Two toothed discs, one on each side of a flat ring magnet of 15 mm outside and 9.5 mm bore, form the rotor of a 1.8° stepper motor. This sheet is the part of a disc that grips the shaft: three sit in the front disc and two in the rear one, so the yearly need is 300,000. The disc is four layers and 1.4 mm thick; its remaining layers are rings of the same outline bored 10.6 mm, which must lock on too. The shaft's seat is ground to 5.02 mm and the disc must pass 16 mN·m to it. The stator's bore is 17 mm, with teeth at 7.2° pitch. The rear disc faces the other way from the front one and must stand half a tooth pitch round from it. Teeth are ground true after assembly.

Four layers in 1.4 mm set the thickness at 0.35 mm, and 300,000 a year suits a progressive die in M270-35A.

A 7.2° pitch gives 50 teeth. The outside is 16.88 mm, for a 0.06 mm gap in the stator. Grooves 0.6 mm wide and 0.45 mm deep leave teeth a little under 0.5 mm wide.

The bore is 5 mm, reamed H7 once the disc is stacked, so it presses on the 5.02 mm seat. With the largest bore and the smallest seat I still expect a grip many times the 16 mN·m.

Four half-sheared pegs of 1 mm lock the layers. They sit at 6.6 mm radius, which leaves 0.8 mm of iron inside them in the 10.6 mm rings and 0.9 mm to the grooves.

The grooves are set a quarter pitch off the pegs. A disc turned face for face about a line through two opposite pegs then stands half a pitch from its mate, so one sheet serves both. The pegs alone can't set this: a quarter turn is 12.5 pitches, which brings the teeth into line while the pegs still match. So the press that joins the rotor must hold both discs by their teeth, half a pitch apart.

The part in CadQuery (millimetres):

```python
"""Rotor sheet."""

import cadquery as cq

SHEET = 0.35
STATOR_BORE = 17
TEETH = 50
TOOTH_ANGLE = 360 / TEETH
GROOVE_W = 0.6
GROOVE_DEPTH = 0.45
LOCK_D = 1
LOCK_H = 0.2
LOCK_GRIP = 0.03  # each peg is this much larger than its pit
AIR_GAP = 0.06
ROTOR_D = STATOR_BORE - 2 * AIR_GAP
ROTOR_LOCK_R = 6.6
HUB_BORE = 5  # reamed H7; it passes clear over the journals

ROTOR_GROOVES = [(k + 0.25) * TOOTH_ANGLE for k in range(TEETH)]

grooves = (
    cq.Workplane("XY")
    .polarArray(ROTOR_D / 2, ROTOR_GROOVES[0], 360, TEETH)
    .slot2D(2 * GROOVE_DEPTH, GROOVE_W)
    .extrude(SHEET)
)
pits = (
    cq.Workplane("XY")
    .polarArray(ROTOR_LOCK_R, 0, 360, 4)
    .circle((LOCK_D - LOCK_GRIP) / 2)
    .extrude(LOCK_H)
)
pegs = (
    cq.Workplane("XY", origin=(0, 0, SHEET))
    .polarArray(ROTOR_LOCK_R, 0, 360, 4)
    .circle(LOCK_D / 2)
    .extrude(LOCK_H)
)

sheet = (
    cq.Workplane("XY")
    .circle(ROTOR_D / 2)
    .circle(HUB_BORE / 2)
    .extrude(SHEET)
    .cut(grooves)
    .cut(pits)
    .union(pegs)
)

result = sheet
```
